Without a rim, the belt that bends a robot's wrist could run off the open end of its driven pulley. Design that rim as a separate part, 300 a year.

- Pulley: 24 teeth, 5 mm pitch, 37.06 mm over the tooth tips, with a flat end face and a 17 mm bore.
- Six M3 screws on a 25.5 mm circle pass through rim and pulley into the shaft behind. Their heads are 1.65 mm high.
- A tube, 15 mm across, stands in the bore and turns only with the wrist.
- The belt's back lies 1.8 mm above the tooth tips.
- A fixed plate faces the pulley's end at a distance of 4.5 mm.
- Up to 6,000 rpm; the belt's edge may rub on the rim. No lubrication.

The rim only has to turn back the edge of a light belt, so a plain flat disc is enough. It is 41.46 mm across, which puts its edge 2.2 mm above the tooth tips and 0.4 mm above the belt's back.

Space toward the fixed plate is short. With 1 mm of sheet and 1.65 mm of screw head, 1.85 mm of the 4.5 stays free. Six screws clamp so thin a disc flat against the pulley.

Stainless 304 needs no coating that the belt could wear through. The disc is laser-cut and then tumbled, because a sharp edge would fray the belt.

The centre hole matches the pulley's 17 mm bore and clears the tube by 1 mm all round. Six 3.4 mm holes take the screws, with 2.5 mm of metal left between them and the bore.

The model, in CadQuery:

```python
"""J5 pulley rim."""

import math
import cadquery as cq

CLEARANCE = {3: 3.4}
BEND_REDUCER_IN_PCD, BEND_REDUCER_IN_M = 25.5, 3
BELT_PITCH = 5
PITCH_LINE = 0.57
PULLEY_RIM = 2.2  # the rim's height
RIM_T = 1


def pitch_radius(count):
    return BELT_PITCH * count / (2 * math.pi)


BEND_BELT_DRIVEN = 24  # teeth of the reducer's pulley
LINER_D = 15


def pulley_radius(count):
    return pitch_radius(count) - PITCH_LINE


BEND_WHEEL_R, BEND_WHEEL_BORE = pulley_radius(BEND_BELT_DRIVEN), LINER_D + 2

result = (
    cq.Workplane("XY")
    .circle(BEND_WHEEL_R + PULLEY_RIM)
    .circle(BEND_WHEEL_BORE / 2)
    .polarArray(BEND_REDUCER_IN_PCD / 2, 0, 360, 6)
    .circle(CLEARANCE[BEND_REDUCER_IN_M] / 2)
    .extrude(RIM_T)
)
```
